- Last gear of a sealed servo; turns the output shaft through ±135°.
- Mating pinion: 11 teeth, module 0.5, 20°, profile shift +0.4, hardened steel. Centres 13 mm apart; the ratio wanted is 3.73:1.
- Shaft seat: Ø9.02 mm, ending at a Ø12 collar, which is the datum. A 3 mm wide key, 6 mm long, stands 1.2 mm above the seat.
- Along the shaft, the next wheel begins 7.25 mm from the collar. The housing pocket round the gear has a radius of 10.8 mm.
- Torque: 2 N·m rated, 6 N·m at stall.
- Runs greased in a dry room.
- 600 a year.

The ratio and the pinion give 41 teeth of module 0.5, and a shift of -0.4 keeps the 13 mm centres. At stall the teeth carry 6 N·m / 10.25 mm = 585 N. Flank pressure decides the material: 16MnCr5, hobbed and case-hardened. The face is 7 mm wide, nearly all the room there is, and leaves 0.25 mm to the next wheel. The tips, at Ø21.1, clear the pocket by 0.25 mm.

Hardening moves the bore, so it is ground last, to Ø9. On the Ø9.02 seat it grips with about 15 N·m by friction, more than twice the stall torque. The keyway is broached 1.4 mm deep and clears the key's top by 0.2 mm, so the round seat centres the gear and the key only backs up the grip. Some 3.5 mm of steel remains between keyway and tooth root. A lead-in at the collar end starts the gear straight on the press.

The part in CadQuery (millimetres):

```python
"""Output gear. Pressed over the key against the shaft's collar."""

import math
import cadquery as cq


class Teeth:
    """Involute teeth with a pressure angle of 20 degrees; topped is taken off the tip diameter, thinned off the tooth beyond the usual backlash; turn is the first tooth's angle from +x."""

    def __init__(self, module, count, shift, topped=0, thinned=0, turn=0):
        self.module = module
        self.count = count
        self.shift = shift
        self.topped = topped
        self.thinned = thinned
        self.turn = turn

    @property
    def pitch_d(self):
        return self.module * self.count

    @property
    def tip_d(self):
        return self.module * (self.count + 2 + 2 * self.shift) - self.topped

    @property
    def root_d(self):
        return self.module * (self.count - 2.5 + 2 * self.shift)


def polar(radius, degrees, centre=(0, 0)):
    return centre[0] + radius * math.cos(math.radians(degrees)), centre[1] + radius * math.sin(math.radians(degrees))


LEAD_IN = 0.3
PRESSURE_ANGLE = 20
BACKLASH = 0.015
SHIFT = 0.4
OUTPUT_TEETH = Teeth(0.5, 41, -SHIFT)
OUTPUT_GEAR_WIDTH = 7
GEAR_BORE = 9
GEAR_KEY = 3
KEYWAY_DEPTH = 1.4


def half_tooth(teeth, d, thinner):
    """Half the angle that a tooth fills on the diameter d."""
    pressure = math.radians(PRESSURE_ANGLE)
    roll = math.acos(min(1, teeth.pitch_d * math.cos(pressure) / d))
    thick = teeth.module * (math.pi / 2 + 2 * teeth.shift * math.tan(pressure)) - thinner
    return math.degrees(thick / teeth.pitch_d + math.tan(pressure) - pressure - math.tan(roll) + roll)


def toothed(teeth, tip_d=None, root_d=None, thinner=BACKLASH):
    """The outline of a gear."""
    tip_d, root_d, pitch = tip_d or teeth.tip_d, root_d or teeth.root_d, 360 / teeth.count
    flank = [(d / 2, half_tooth(teeth, d, thinner + teeth.thinned)) for d in (root_d + (tip_d - root_d) * k / 4 for k in range(5))]
    (root_r, root_half), (tip_r, tip_half) = flank[0], flank[-1]
    outline = cq.Workplane("XY").moveTo(*polar(root_r, teeth.turn - root_half))
    for middle in (teeth.turn + k * pitch for k in range(teeth.count)):
        outline = (
            outline.spline([polar(r, middle - half) for r, half in flank[1:]], includeCurrent=True)
            .threePointArc(polar(tip_r, middle), polar(tip_r, middle + tip_half))
            .spline([polar(r, middle + half) for r, half in flank[-2::-1]], includeCurrent=True)
            .threePointArc(polar(root_r, middle + pitch / 2), polar(root_r, middle + pitch - root_half))
        )
    return outline.close()


keyway = cq.Workplane("XY").box(
    GEAR_BORE / 2 + KEYWAY_DEPTH, GEAR_KEY, OUTPUT_GEAR_WIDTH, centered=(False, True, False)
)

gear = (
    toothed(OUTPUT_TEETH)
    .extrude(OUTPUT_GEAR_WIDTH)
    .faces(">Z")
    .workplane(origin=(0, 0, 0))
    .hole(GEAR_BORE)
    .faces("<Z")
    .edges(cq.selectors.RadiusNthSelector(0))
    .chamfer(LEAD_IN)
    .cut(keyway)
)

result = gear
```
